- Carries two sprung latch arms, back to back, on the end of a plastic rail.
- Datums: the rail's end face, the rail's weld seam, and the arms' centre plane.
- Rail: two M3 fixing points 12 mm inboard of the arm plane and 12 mm either side of the seam. The face falls away by 1 degree from the seam, where weld flash may stand proud.
- Arms: 8.5 mm wide, on 4 mm pins with 6.5 mm heads. The pivots lie 8 mm beyond the face, 13 mm either side of the seam.
- Each arm rests against a flat 4 mm beyond the face, and meets it again after turning 9 degrees.
- Spring: 10 mm across, between the arms' tails, 21 mm beyond the face. It pushes with 75 N, or 119 N with both arms turned, and must be changeable.
- A hook pulls with 20 N. A thumb pushing an arm hard against its stop puts 450 N on the pivot.
- Wet with buffer, rinsed daily.
- 4,000 a year.

Acetal suits a wet bearing block: it slides well, takes up little water and holds a pressed pin. At 4,000 a year it is injection moulded.

The block is pulled toward its back, which stays open. One 9 mm slot takes both arms, with 0.25 mm of play on each side, and its floor is the flat they stop against. Near the back the slot widens to 10.8 mm for the spring, which can be rinsed and changed there.

A side core hollows the outer flank, leaving a 3.5 mm cheek for the pins' heads to seat on. The pivot seats are reamed to 3.9 mm through both cheeks in one pass, so they line up and grip a 4 mm pin.

A flange with two 3.4 mm holes takes the M3 screws. Only two pads touch the rail. They start 3 mm either side of the seam, to miss the flash, and slope by 1 degree to lie flat on the face. The rest of the block stands 0.8 mm clear.

The model, in FreeCAD:

```python
"""Latch housing."""

import math
import FreeCAD as App
import Part
from FreeCAD import Vector

DRAFT = 1
SLOPE = math.tan(math.radians(DRAFT))
WELL_X = 108
LATCH_X, HOUSING_IN, HOUSING_OUT, HOUSING_TOP, HOUSING_Z, BRACKET_Z = 120, -8, 12.5, 16.5, 20.5, 18.5
HOUSING_FRONT, HOUSING_L, HOUSING_BACK_Z, HOUSING_EDGE, CHEEK_X = 0.8, 28, 16, 0.8, 8
ARM_W = 8.5
ARM_PLAY = 0.25
SLOT_Y = 4
PIVOT_Y = 8
PIVOT_Z = 13
PIVOT_SEAT = 3.9
PIVOT_MOUTH = 4.7
BRACKET_T = 4
SCREW_Z = 12
SCREW_HOLE = 3.4
SPRING_ARM = 13
SPRING_D = 10


def rect(x0, y0, x1, y1):
    return [(x0, y0), (x1, y0), (x1, y1), (x0, y1)]


def inset(points, distance):
    """The corners of a convex outline, with its sides moved inward."""
    moved = []
    for a, b, c in zip(points[-1:] + points[:-1], points, points[1:] + points[:1]):
        u, v = (b - a).normalize(), (c - b).normalize()
        moved.append(b + (v - u) * (distance / u.cross(v).Length))
    return moved


def polygon(points):
    return Part.makePolygon(points + points[:1])


def block(outline, top, corner, base):
    """A drafted prism over a rectangle, with rounded corners."""
    axis = Vector(0, 0, 1)
    rise = Vector(0, 0, top - base)
    top_corner = corner - (top - base) * SLOPE
    centres = inset([Vector(x, y, base) for x, y in outline], corner)
    sides = []
    for a, b in zip(centres, centres[1:] + centres[:1]):
        out = (b - a).cross(axis).normalize()
        p, q = a + out * corner, b + out * corner
        s, t = a + rise + out * top_corner, b + rise + out * top_corner
        sides.append(Part.Face(polygon([p, q, t, s])))
        sides.append(Part.makeLine(q, t).revolve(b, axis, 90))
    caps = []
    for z in (base, top):
        edges = [e.copy() for f in sides for e in f.Edges if abs(e.CenterOfMass.z - z) < 1e-6]
        caps.append(Part.Face(Part.Wire(edges)))
    return Part.Solid(Part.Shell(sides + caps))


def trough(half, base):
    """A slot across the housing that widens by its draft toward the open end."""
    y = -HOUSING_Z - 1
    wide = half + (HOUSING_L - base) * SLOPE
    profile = polygon([Vector(-half, y, base), Vector(half, y, base), Vector(wide, y, HOUSING_L), Vector(-wide, y, HOUSING_L)])
    return Part.Face(profile).extrude(Vector(0, -2 * y, 0))


def housing_pocket():
    # The outer cheek is cored from the side
    front, top, back, low = HOUSING_FRONT + 2.5, HOUSING_Z - 2.8, HOUSING_L - 2.5, HOUSING_BACK_Z - 1.8
    outline = [(-top, front), (top, front), (top, HOUSING_TOP), (low, back), (-low, back), (-top, HOUSING_TOP)]
    mouth = [Vector(HOUSING_OUT, y, z) for y, z in outline]
    depth = HOUSING_OUT - CHEEK_X
    floor = [p - Vector(depth, 0, 0) for p in inset(mouth, depth * SLOPE)]
    return Part.makeLoft([polygon(mouth), polygon(floor)], True, True)


def housing_moulding():
    """It stands on the rail's end with z away from the rail, and is open at the back, so that the spring can be rinsed and changed."""
    slot, screw_x = ARM_W / 2 + ARM_PLAY, WELL_X - LATCH_X
    housing = block(rect(HOUSING_IN, -HOUSING_Z, HOUSING_OUT, HOUSING_Z), HOUSING_L, 1.5, HOUSING_FRONT)
    housing = housing.makeFillet(HOUSING_EDGE, [e for e in housing.Edges if abs(e.CenterOfMass.z - HOUSING_FRONT) < 1e-6])
    bracket = block(rect(screw_x - 6, -BRACKET_Z + 0.5, HOUSING_IN + 2, BRACKET_Z - 0.5), BRACKET_T, 1.5, HOUSING_FRONT)
    housing = housing.fuse(bracket).removeSplitter()
    housing = housing.cut(trough(slot, SLOT_Y))
    housing = housing.cut(trough(SPRING_D / 2 + 0.4, PIVOT_Y + SPRING_ARM - SPRING_D / 2 - 1.5))
    for up in (1, -1):
        corner = [(HOUSING_Z, HOUSING_TOP), (HOUSING_BACK_Z, HOUSING_L), (HOUSING_Z, HOUSING_L)]
        corner = Part.Face(polygon([Vector(-HOUSING_OUT, up * y, z) for y, z in corner]))
        housing = housing.cut(corner.extrude(Vector(2 * HOUSING_OUT, 0, 0)))
        # Two pads follow the draft of the rail's end, either side of the weld's flash
        pad = [(3, 1), (3, -3 * SLOPE), (BRACKET_Z - 1, (1 - BRACKET_Z) * SLOPE), (BRACKET_Z - 1, 1)]
        pad = Part.Face(polygon([Vector(screw_x - 5.5, up * y, z) for y, z in pad]))
        housing = housing.fuse(pad.extrude(Vector(12, 0, 0))).removeSplitter()
        housing = housing.cut(Part.makeCylinder(SCREW_HOLE / 2, BRACKET_T + 1, Vector(screw_x, up * SCREW_Z, -1)))
    return housing.cut(housing_pocket())


housing = housing_moulding()
for y in (PIVOT_Z, -PIVOT_Z):
    seat = Vector(CHEEK_X, y, PIVOT_Y), Vector(-1, 0, 0)
    housing = housing.cut(Part.makeCylinder(PIVOT_SEAT / 2, CHEEK_X - HOUSING_IN, *seat))
    housing = housing.cut(Part.makeCone(PIVOT_MOUTH / 2, PIVOT_MOUTH / 2 - 1, 1, *seat))

result = housing.removeSplitter()
Part.show(result)
```
